We need the layer that touches the skin in the upper-arm cuff of a child's forearm prosthesis. Heights count from the elbow's axis, angles from the front toward the outer side, radii from the cuff's centre line, 2.5 mm behind that axis.

The arm is 56 mm across. Your layer is sewn inside a cuff of 30.5 mm inner radius that ends at 94 mm height and opens at the back, from 174° to 186°. Three M3 button heads, 5.7 mm wide, end at radius 31.5: at 310° and 35° (height 88) and at 98° (height 63). A straight driver with a 4 mm shank reaches each from across the arm.

When the elbow bends, the socket's side wings sweep up to 49 mm. At full bend its front edge comes to 45 mm height, 31 mm ahead of the elbow's axis. Neither may catch the pad. It gets sweaty and is washed; 200 a year.

Soft foam sheet, 3 mm thick, is cut flat and formed warm round a mandrel, so it needs no mould and keeps its curve when the cuff is open. Its inner radius of 27.5 mm is half a millimetre under the arm's, which the foam gives up when worn.

The lower edge follows the socket. Beyond 74° from the front, on both sides and behind, it stays at 56 mm, well above the sweeping wings. Within 50° of the front it drops to between 45 and 47 mm, and there it lies a few millimetres behind the socket's edge at full bend. Between the two the edge rises in a smooth curve, so there is no corner to curl. The top stops at 93 mm, just inside the cuff.

Holes of 6 mm over the three screw heads let the driver through, and leave the heads 4 mm below the surface that touches the skin. Three 5 mm holes opposite let it in.

The part in build123d (millimetres):

```python
"""Cuff pad."""

import math
from build123d import *

DRIVER_D = 5  # holes across the arm from the cuff's screws let a straight driver in
PAD = (27.5, 3, 50.7, 93, 186, 348)
PAD_SLOPE = 0.19  # the pad reaches lower in front
PAD_SCALLOP = (50, 74, 56)  # between two angles its edge rises to this height, 7 clear of the socket's wings
STRAP_SCREWS, PATCH_SCREWS = [(310, 88), (35, 88)], [(98, 63)]
CUFF_HEAD_D = 6


def polar(radius, angle):
    return radius * math.cos(math.radians(angle)), radius * math.sin(math.radians(angle))


def ramp(value, start, end):
    """Rises smoothly from 0 at start to 1 at end."""
    t = min(max((value - start) / (end - start), 0), 1)
    return t * t * (3 - 2 * t)


def rod(start, end, d, mode=Mode.ADD):
    """A cylinder from one point to another, on the part being built."""
    start, end = Vector(start), Vector(end)
    add(Solid.make_cylinder(d / 2, (end - start).length, Plane(start, z_dir=end - start)), mode=mode)


def bore(start, end, d):
    rod(start, end, d, Mode.SUBTRACT)


def wrap(radius, thickness, low, top, first, sweep):
    """A strip rolled about Z."""
    with BuildPart() as strip:
        with BuildSketch(Plane.XZ.rotated((0, 0, first))):
            Polygon((radius, low), (radius + thickness, low), (radius + thickness, top), (radius, top), align=None)
        revolve(axis=Axis.Z, revolution_arc=sweep)
    return strip.part


CUFF_SCREWS = STRAP_SCREWS + PATCH_SCREWS


def on_band(radius, angle, z):
    """A point at an angle from the front of the cuff, about its centre line."""
    return Vector(*polar(radius, angle), z)


def across_arm(screws):
    """Where a driver for these screws of the cuff comes in."""
    return [(angle + 180, z) for angle, z in screws]


def cuff_holes(screws, d, drivers):
    """Angle, height and diameter of a layer's holes: one of d at each of the screws, and one across the arm from each of the drivers'."""
    return [(*place, d) for place in screws] + [(*place, DRIVER_D) for place in across_arm(drivers)]


FOAM_HOLES = cuff_holes(CUFF_SCREWS, CUFF_HEAD_D, CUFF_SCREWS)


def cuff_layer(sizes, holes=(), notch=None):
    """A strip round the arm, with its holes and a notch in its upper edge."""
    radius, thickness, _, top = sizes[:4]
    with BuildPart() as layer:
        add(wrap(*sizes))
        if notch:
            first, sweep, low = notch
            add(wrap(radius - 1, thickness + 2, low, top + 1, first, sweep), mode=Mode.SUBTRACT)
        for angle, z, d in holes:
            bore(on_band(radius - 2, angle, z), on_band(radius + thickness + 1, angle, z), d)
    return layer.part


def pad_edge(angle):
    """The height of the pad's lower edge."""
    (radius, thickness, low), (start, end, high) = PAD[:3], PAD_SCALLOP
    sloped = low - PAD_SLOPE * polar(radius + thickness / 2, angle)[0]
    return sloped + (high - sloped) * ramp(abs((angle + 180) % 360 - 180), start, end)


radius, thickness, low, top, first, sweep = PAD
angles = range(first - 3, first + sweep + 4, 6)
edges = [Edge.make_spline([on_band(r, angle, pad_edge(angle)) for angle in angles], parameters=list(angles)) for r in (radius - 1, radius + thickness + 1)]
with BuildPart() as pad:
    add(cuff_layer((radius, thickness, low - 10, top, first, sweep), FOAM_HOLES))
    extrude(Face.make_surface_from_curves(*edges), amount=20, dir=(0, 0, -1), mode=Mode.SUBTRACT)

result = pad.part
```
